This panel closes the top of a cleaning robot's console and frames its display and two switches. The datum is the display's centre; "ahead" means toward the nose.

Requirements:
- The display's face is 165 × 100 mm and stands 4 mm above its surrounding flange, which is bonded underneath. The face must lie flush.
- Two switch cups with 56 mm mouths are bonded below, 151 mm to each side and 1 mm ahead.
- Six 16 mm posts support it: at 218 mm to each side and 14 ahead, 190 and 49 ahead, 225 and 41 behind.
- The opening in the nose cover is 216 mm to each side at 71 ahead, widening to 264 at 71 behind, where the cover ends. The lid's edge lies 94 behind.
- A camera housing stands 69 ahead, with a tongue that is bonded beneath the panel's front edge.
- It is wiped with detergent and leaned on by hand.
- 400 are needed a year.

Everything on this panel lies in one plane, so it needs no mould: it is routed from flat ABS sheet. A 3 mm cutter gets into the 2 mm corners of the display's cut-out. A laser won't do, as it melts and chars ABS and drives poisonous fumes out of it. ABS also bonds well to the cups and posts. The 4 mm thickness equals the step of the display, whose glass therefore lies flush.

The outline is a trapezoid, 426 mm wide in front and 530 mm behind. It follows the tapering opening with a few millimetres of gap, which takes up the variation of a formed cover. But it runs on 18 mm past the cover's end, where nothing stands beside it. At each side a hole of about 23 × 25 mm is left between cover, lid and side door, and detergent runs in, so the panel as drawn doesn't quite close the console. It must get an ear at each side, from 74 to 89 mm behind the datum and out to 285 mm from the middle. That leaves 3 mm to the cover and 4 mm to the door, whose edge is at 289 mm. The front corners have a 28 mm radius to follow the cover's.

The display's cut-out is 166 × 101 mm, half a millimetre clear on each side. Ahead of it only 17.5 mm of sheet remains. That is the weakest strip, and the display's bonded flange backs it. The two round holes match the cups' 56 mm mouths, so no ledge collects dirt.

The part in CadQuery (millimetres):

```python
"""Control panel. The origin is the robot's, on the floor, and the nose points to -y: the display's centre is at x = 0, y = -201, and the panel's top at z = 633."""

import cadquery as cq

TOP_Z = 633

BUTTON_AT = (151, -202)
PANEL_T = 4
PANEL_Y, DISPLAY_AT, DISPLAY, WELL_D = -112, (0, -201), (165, 100), 56

display_opening = (
    cq.Workplane("XY", origin=(*DISPLAY_AT, TOP_Z - PANEL_T))
    .rect(DISPLAY[0] + 1, DISPLAY[1] + 1)
    .extrude(PANEL_T)
    .edges("|Z")
    .fillet(2)
)

panel = (
    cq.Workplane("XY", origin=(0, 0, TOP_Z - PANEL_T))
    .polyline([(213, -269), (265, PANEL_Y), (-265, PANEL_Y), (-213, -269)])
    .close()
    .extrude(PANEL_T)
    .edges("|Z and <Y")
    .fillet(28)
    .edges("|Z and >Y")
    .fillet(3)
    .cut(display_opening)
    .faces(">Z")
    .workplane(origin=(0, 0, TOP_Z))
    .pushPoints([BUTTON_AT, (-BUTTON_AT[0], BUTTON_AT[1])])
    .hole(WELL_D)
)

result = panel
```
